This plate is the spine of a 5-inch camera quadcopter: four arms are clamped beneath it, and posts and electronics stand on it. Datum: the aircraft's centre, x toward the tail.

- Twelve press nuts, each needing a 4.2 mm hole, on the four 45-degree lines at radii 11, 21.6 and 31 mm. Their flanges stand 1.5 mm above the plate. At 11 and 31 mm, M3 x 12 screws reach them from heads 7.5 mm below its underside.
- Eight posts, 5 mm across, on M3 screws: x = -78.3 and ±31.5 at y = ±13.2; x = 78.3 at y = ±12.5.
- A video transmitter on M2 screws at x = 39.75 and 65.25, y = ±12.75, with nuts 4 mm across flats underneath.
- In a crash, 390 N acts on one arm 116.7 mm from the centre, or on the tail posts.
- Low mass counts. Outdoor use; 500 a year.
- The shop can't cut carbon-fibre laminate.

With carbon ruled out, I take FR4, the stiff glass laminate that our circuit-board line cuts. Its profile and holes come from one program, with no tool to pay for at 500 a year.

The screws settle the thickness: 12 mm less 7.5 below the plate and 1.5 of nut leaves 3 mm, and the screw ends flush.

The outline follows the fixings. Ears of 4 mm radius surround the end posts, and four lobes run out over the arms to about 38 mm from the centre, past the outer nuts.

Under the transmitter I cut a 41 x 18 mm window with 3 mm corners. It saves 41 x 18 x 3 mm3, about 4 g, and stays 1.4 mm clear of the M2 nuts. The price is two rails, each with 5.7 mm of width left beside a rear transmitter screw. They are the place to watch when the tail posts take the crash, and need a drop test. The upper rim has a 0.3 mm chamfer.

The part in CadQuery (millimetres):

```python
"""Bottom plate."""

import math
import cadquery as cq

DECK_T = 3
END_X, MID_X, POST_Y, TAIL_Y = 78.3, 31.5, 13.2, 12.5
BODY_X, BODY_Y, EAR_R = 82.3, 17.3, 4
POSTS = [(x, s * y) for x, y in ((-END_X, POST_Y), (-MID_X, POST_Y), (MID_X, POST_Y), (END_X, TAIL_Y)) for s in (-1, 1)]
EDGE_BREAK = 0.3
M3_HOLE, M2_HOLE = 3.2, 2.2
PRESS_NUT_HOLE = 4.2
STACK = 30.5                          # standard 30.5 x 30.5 M3 controller pattern
STACK_R = STACK / math.sqrt(2)
ARM_SCREW_R = (11, 31)
CENTRE_HOLE = 6
WINDOW_X, WINDOW_Y, WINDOW_FILLET = (27, 68), 9, 3   # lightens the bottom plate under the transmitter
VTX_X = 52.5
VTX_HOLES = 25.5


def polar(r, degrees):
    return r * math.cos(math.radians(degrees)), r * math.sin(math.radians(degrees))


def diagonal(*radii):
    """Points on the four arm axes."""
    return [polar(r, 45 + 90 * k) for r in radii for k in range(4)]


def outline(corners, thickness):
    """A flat plate through corners (x, y, radius)."""
    plate = cq.Workplane("XY").polyline([(x, y) for x, y, _ in corners]).close().extrude(thickness)
    for x, y, r in corners:
        plate = plate.edges("|Z").edges(cq.selectors.NearestToPointSelector((x, y, thickness / 2))).fillet(r)
    return plate


def both_sides(half):
    """Corners on the +y side, followed by their mirror images."""
    return half + [(x, -y, r) for x, y, r in reversed(half)]


def bottom_plate_outline():
    lobe = [(36, BODY_Y + 0.3, 6), (23, 31, 6.5)]
    return both_sides([(-BODY_X, POST_Y + EAR_R, EAR_R), *[(-x, y, r) for x, y, r in lobe], (0, 14.5, 12), *lobe[::-1], (BODY_X, TAIL_Y + EAR_R, EAR_R)])


def bottom_plate_window():
    return both_sides([(x, WINDOW_Y, WINDOW_FILLET) for x in WINDOW_X])


def vtx_screws():
    return [(VTX_X + a * VTX_HOLES / 2, b * VTX_HOLES / 2) for a in (-1, 1) for b in (-1, 1)]


def bottom_plate_holes():
    return {M2_HOLE: vtx_screws(), M3_HOLE: POSTS, PRESS_NUT_HOLE: diagonal(*ARM_SCREW_R, STACK_R), CENTRE_HOLE: [(0, 0)]}


result = outline(bottom_plate_outline(), DECK_T).faces(">Z").chamfer(EDGE_BREAK)
for d, places in bottom_plate_holes().items():
    result = result.cut(cq.Workplane("XY").pushPoints(places).circle(d / 2).extrude(DECK_T))
result = result.cut(outline(bottom_plate_window(), DECK_T))
```
